Two belts in a robot arm are tightened by pushing a motor plate along with an M4 × 20 set screw. Design one small part that holds this screw in all three places, 900 a year.

Heights are from the face that the part stands on. In every place that face has two M3 threads, 16 mm apart, square to the push.
- Wrist belt, one place: the screw pushes the edge of a 5 mm plate that slides on the same face, 10 mm from the line of the threads. A belt runs across 12 mm above the face. The milled face ends 10 mm behind the line of the threads; the cast floor beyond it stands 1.6 mm higher.
- Base belt, two places: the part stands on the moving plate itself, and its screw pushes off a fixed hexagon post, also 10 mm from that line.

The base belt pulls with 225 N at peak torque; let one part bear all of it. The fitter turns the screw from behind with a hexagon key.

One plain block serves all three places, which turns 300 sets into 900 equal pieces. It is sawn from 6061 flat bar, drilled and tapped in a jig, and anodised; nothing on it needs milling.

The screw must meet the edge of a 5 mm plate, so its thread lies 3.5 mm above the foot. That low, 225 N tips the block with only 225 × 3.5 = 0.8 N m, which two M3 screws hold easily.

The block is 10 mm long in the direction of the push, all of it threaded. That leaves 5 mm to plate or post, and 5 mm of the 20 mm screw behind for adjustment. At the wrist a milled face that ends 10 mm behind the threads would keep the screw from being backed out to slacken the belt: its underside is 3.5 - 2 = 1.5 mm above the face, and the cast floor beyond is 0.1 mm higher. The forearm's designer is therefore asked to mill that face 5 mm further back, to 15 mm behind the line of the threads. The screw's rear end comes that far when its tip is flush with the block. Until the forearm has this change, the screw can't be backed out there, so it must be made before the parts are. The block is 26 mm wide, to take the two holes 16 mm apart with the thread between them. At 8 mm high, with 3 mm screw heads on top, it stays 1 mm under the belt.

The part in FreeCAD (millimetres):

```python
"""Jack block of the wrist belt and the base belt."""

import FreeCAD as App
import Part
from FreeCAD import Vector

METRIC = {3: (0.5, 3.4, 5.5, 6), 4: (0.7, 4.5, 7, 8), 5: (0.8, 5.5, 8.5, 10), 6: (1, 6.6, 10, 11), 8: (1.25, 9, 13, 15), 10: (1.5, 11, 16, 18)}
JACK_BLOCK, JACK_SCREWS_Z = (10, 26, 8), 8  # the block whose screw tightens a belt
JACK_SCREW_Z = 3.5
JACK_SCREW = (4, 20)
X = Vector(1, 0, 0)

length, width, height = JACK_BLOCK
block = Part.makeBox(length, width, height, Vector(-length / 2, -width / 2, 0))

# Clearance holes
holes = [
    Part.makeCylinder(METRIC[3][1] / 2, height + 0.2, Vector(0, y, -0.1))
    for y in (JACK_SCREWS_Z, -JACK_SCREWS_Z)
]

# Thread of the jack screw, tapped right through
holes.append(Part.makeCylinder(JACK_SCREW[0] / 2, length + 0.2, Vector(-length / 2 - 0.1, 0, JACK_SCREW_Z), X))

result = block.cut(holes)
Part.show(result)
```
